A drone's propeller motor needs an axle for its outer rotor. Heights are measured upward from the motor's mounting face. The axle runs in two 684 ball bearings, 4 mm bore and 4 mm wide, which fill 0 to 4 mm and 16 to 20 mm. Above them a propeller adapter has a blind bore of 3.98 mm from 20 to 29 mm, and the axle must carry it firmly. The rotor's drive torque passes straight to the adapter. A brass shim 0.3 mm thick lies under the lower bearing.

The propeller pulls upward with up to about 10 N at speeds up to 9,400 rpm, and the axle must not lift out; end float should stay near 0.1 mm. Below the face there is an open 8 mm hole. Motors are not sealed against dust. The yearly need is 16,000.

Two bearings and a press fit share one diameter, so the shaft is a plain 4 mm cylinder, turned, hardened and ground in 420 stainless steel. Grinding gives the fit, and the steel resists damp air without plating.

It is 31.5 mm long, from 2.5 mm below the mounting face to 29 mm above it. The top meets the floor of the adapter's bore, which sets the height without a gauge. The 0.02 mm interference acts over most of 9 mm.

A groove holds an E-clip under the shim, so the upward pull goes into the lower bearing's inner ring. The groove is 0.7 mm wide for a 0.6 mm clip, and that difference limits the end float. Its core is 3.2 mm across: 10 N over 8 mm² is just over 1 MPa. A fixed collar there would keep the shaft from going down through the bearings with the adapter already on it. Both ends have 0.5 mm chamfers to lead them into the bores.

The model, in OpenSCAD:

```openscad
// Motor shaft.

$fn = 96;

shaft_d = 4;
shaft_lead = 0.5;
clip_groove = 3.2;
clip_thick = 0.6;
clip_play = 0.1;  // the clip's play in its groove is the shaft's end float
shim_thick = 0.3;
shaft_foot = -2.5;
shaft_top = 29;

motor_clip = -shim_thick - clip_thick;
motor_groove = motor_clip - clip_play;

r = shaft_d / 2;
root = clip_groove / 2;

// A piece from its (radius, z) outline.
module turned(profile) {
    rotate_extrude()
        polygon(profile);
}

turned([
    [0, shaft_foot],
    [r - shaft_lead, shaft_foot],
    [r, shaft_foot + shaft_lead],
    [r, motor_groove],
    [root, motor_groove],
    [root, motor_groove + clip_thick + clip_play],
    [r, motor_groove + clip_thick + clip_play],
    [r, shaft_top - shaft_lead],
    [r - shaft_lead, shaft_top],
    [0, shaft_top]
]);
```
